Two leads run round a robot's turret on their way to its arm and must be held well clear of the turret's deck. This piece carries their clip. Distances run outward along one radius from the turning axis.

- Seat: a flat raised pad from 106 to 144 mm, about 31 mm wide, with M8 threads at 116 and 136 mm.
- A dome rises from the deck at 104 mm.
- The twin clip is held by one M8 screw from above at 247 mm.
- Load: 200 N up or down when a lead snags, acting 34 mm beyond the clip's screw.
- Room: out to 270 mm.
- Metal dust and spatter; 800 a year.

This is a cantilever with three holes, so flat bar does it: S235, 30 × 8 mm, sawn to 156 mm and powder coated. It starts at 107 mm, clear of the dome, and ends 16 mm beyond the clip's screw.

The weakest section is at the outer fixing hole, where 21 mm of width remains. With 200 N acting 111 + 34 = 145 mm further out, the stress is 29,000 / (21 × 8² / 6) = 129 MPa. Bar 5 mm thick would reach 331 MPa and yield.

The 8 mm also gives the clip's M8 thread one full diameter of length, so no loose nut is needed underneath. The two fixing holes are 9 mm, and all three are made in one jig.

The model, in build123d:

```python
"""Outrigger. x runs outward from the bar's inner end, which lies 107 mm from the turning axis; z = 0 is its underside, on the pad. OUTRIGGER_HOLES are the threads in the turret's pad."""

from typing import NamedTuple
from build123d import *

def top(z, x=0, y=0):
    return Plane((x, y, z), (1, 0, 0), (0, 0, 1))


class Holes(NamedTuple):
    """Holes into a face. With a thread length they are tapped; seat is a counterbore's diameter and depth; blind ones end in the drill's point."""
    face: Plane
    spots: tuple
    d: float
    depth: float
    thread: float = 0
    seat: tuple = ()
    blind: bool = False


PITCH = {3: 0.5, 4: 0.7, 5: 0.8, 6: 1, 8: 1.25, 10: 1.5, 12: 1.75, 16: 2, 20: 2.5}
CLEAR = {3: 3.4, 4: 4.5, 5: 5.5, 6: 6.6, 8: 9, 10: 11, 16: 18}
CENTRE = ((0, 0),)
DECK_TOP = 200
OUTRIGGER, OUTRIGGER_ANGLE = (156, 30, 8), -107  # carries the conduit and the torch's feed lead clear of the deck
OUTRIGGER_HOLES = Holes(Plane(Rot(0, 0, OUTRIGGER_ANGLE) * Pos(107, 0, DECK_TOP + 4)), ((9, 0), (29, 0)), 8, 19, 16.5)


def outline(*corners):
    """A sketch through corners (u, v) or (u, v, radius)."""
    with BuildSketch() as sketch:
        points = [c[:2] for c in corners]
        turning = sum(a[0] * b[1] - b[0] * a[1] for a, b in zip(points, points[1:] + points[:1]))
        Polygon(*(points if turning > 0 else points[::-1]), align=None)
        for u, v, radius in (c for c in corners if len(c) == 3):
            fillet(sketch.vertices().sort_by_distance((u, v, 0))[0], radius)
    return sketch.sketch


def tile(width, height, radius=0, at=(0, 0)):
    with BuildSketch() as sketch:
        with Locations(at):
            RectangleRounded(width, height, radius) if radius else Rectangle(width, height)
    return sketch.sketch


def turned(*profile, face=Plane.XY, mode=Mode.ADD):
    """Revolves (diameter, height) corners about a face's normal."""
    section = face.location * (Plane.XZ * outline(*[(d / 2, z) for d, z in profile]))
    revolve(section, Axis(face.origin, face.z_dir), mode=mode)


def hole_shape(h):
    """One hole: counterbore, thread at its major diameter, and the drill's point if it is blind."""
    start = h.seat[1] if h.seat else 0
    profile = [(0, 0), *([(h.seat[0], 0), (h.seat[0], -start)] if h.seat else []), (h.d, -start)]
    if 0 < h.thread < h.depth:
        core = round(h.d - PITCH[h.d] + 0.01, 1)
        profile += [(h.d, -h.thread), (core, -h.thread), (core, -h.depth), (0, -h.depth - 0.3 * core)]
    else:
        profile += [(h.d, -h.depth), (0, -h.depth - 0.3 * h.d * h.blind)]
    with BuildPart() as shape:
        turned(*profile)
    return shape.part


def drill(*patterns):
    for h in patterns:
        shape = hole_shape(h)
        with Locations(*[h.face.location * Pos(u, v) for u, v in h.spots]):
            add(shape, mode=Mode.SUBTRACT)


OUTRIGGER_SCREW_HOLES = Holes(top(OUTRIGGER[2]), OUTRIGGER_HOLES.spots, CLEAR[8], OUTRIGGER[2])
OUTRIGGER_CLIP_HOLE = Holes(top(OUTRIGGER[2], OUTRIGGER[0] - 16), CENTRE, 8, OUTRIGGER[2], OUTRIGGER[2])

with BuildPart() as bar:
    extrude(tile(*OUTRIGGER[:2], 0, (OUTRIGGER[0] / 2, 0)), OUTRIGGER[2])
    drill(OUTRIGGER_SCREW_HOLES, OUTRIGGER_CLIP_HOLE)

result = bar.part
```
